Design the piece that joins a drive wheel to its gear motor on an indoor robot car; the yearly need is 6,000. The datum is the gearbox face. The shaft is 3 mm across, with a flat 1 mm from its axis, and ends 9.5 mm out in a 0.3 mm chamfer. Round it a boss, 7 mm across, stands 1.2 mm high. The chassis wall ends at 1.5 mm and has a 7.4 mm slot for the boss. Two screws hold the motor to the wall, 8.5 mm to either side of the shaft's axis; their heads are 5.3 mm across and end 3 mm out.

The wheel's hub bears at 19.5 mm. On its inner side it has a hexagon socket, 12.2 mm across flats and 4.5 mm deep, and an M4 screw from outside reaches 5.5 mm past the bearing face. Torque is 0.04 N m in use and 0.1 N m stalled, both ways. The wheel must come off without freeing the shaft, and nothing that turns may rub on the gearbox, wall or screw heads.

The wheel's socket decides the stock: 12 mm hexagon bar in free-cutting brass C360. The last 5 mm keep the bar's flats, so the drive hexagon needs no milling, and the rest is turned to 11 mm, which clears the motor's screw heads by 0.35 mm.

The piece is 18 mm long and spans 1.5 to 19.5 mm from the gearbox. Its inner end has a nose 4.8 mm across and 0.7 mm long, which ends level with the wall's outer face, in front of the slot, while the body stays 0.7 mm off the wall. The bore is reamed to 3 mm for 8 mm and then steps down to 2.5 mm. The shaft stops on that step, which sets the gap to the boss without a gauge. The shaft's chamfer leaves an end 2.4 mm across, which dips 0.05 mm into the 2.5 mm bore, so the piece sits that much further in than drawn and the gap is 0.25 mm.

An M3 set screw, 4.5 mm from the inner end, bears on the flat. At stall the flat's edge, 1.1 mm off the axis, sees about 90 N. The outer end is tapped M4 for 7 mm, 1.5 mm more than the wheel screw uses, so the screw always pulls the hub tight.

CAD program (CadQuery, mm):

```python
"""Coupling. Reamed for the motor's shaft, with a set screw for its flat.

z = 0 is the inner end, 1.5 mm out from the gearbox face, and z points toward the wheel.
"""

from math import cos, radians
import cadquery as cq

LEAD_IN = 0.3
HEX_AF = 12
COUPLING_L, COUPLING_D, COUPLING_HEX_L = 18, 11, 5
NOSE_D, NOSE_L, SET_SCREW_AT = 4.8, 0.7, 4.5
COUPLING_TAP = 7
COUPLING_DRILL = 8.6
COUPLING_PILOT = 2.5
SHAFT_D = 3
SHAFT_IN = 8


def hexagon(across_flats, plane="XY"):
    """Its corners lie on x."""
    return cq.Workplane(plane).polygon(6, across_flats / cos(radians(30)))


def turned(corners):
    """Revolves an outline (radius, z) about z."""
    return cq.Workplane("XZ").polyline(corners).close().revolve(360, (0, 0, 0), (0, 1, 0))


def coupling_body(depth):
    """Tapped M4 for the wheel's screw at its outer end, and bored so deep for the shaft at its inner end."""
    r, shoulder, corner = COUPLING_D / 2, COUPLING_L - COUPLING_HEX_L, HEX_AF / 2 / cos(radians(30))
    tapped, drilled, bore, pilot = COUPLING_L - COUPLING_TAP, COUPLING_L - COUPLING_DRILL, SHAFT_D / 2, COUPLING_PILOT / 2
    return (
        hexagon(HEX_AF)
        .extrude(COUPLING_L)
        .intersect(turned([
            (0, 0), (NOSE_D / 2, 0), (NOSE_D / 2, NOSE_L), (r - 0.3, NOSE_L), (r, NOSE_L + 0.3), (r, shoulder), (corner + 0.1, shoulder),
            (corner + 0.1, COUPLING_L - 0.9), (corner - 0.8, COUPLING_L), (0, COUPLING_L),
        ]))
        .cut(turned([
            (0, 0), (bore + LEAD_IN, 0), (bore, LEAD_IN), (bore, depth), (pilot, depth), (pilot, drilled - 0.25),
            (1.65, drilled), (1.65, tapped), (2, tapped), (2, COUPLING_L), (0, COUPLING_L),
        ]))
    )


set_screw_hole = cq.Workplane("YZ").center(0, SET_SCREW_AT).circle(3 / 2).extrude(COUPLING_D / 2 + 1)
coupling = coupling_body(SHAFT_IN).cut(set_screw_hole)

result = coupling
```
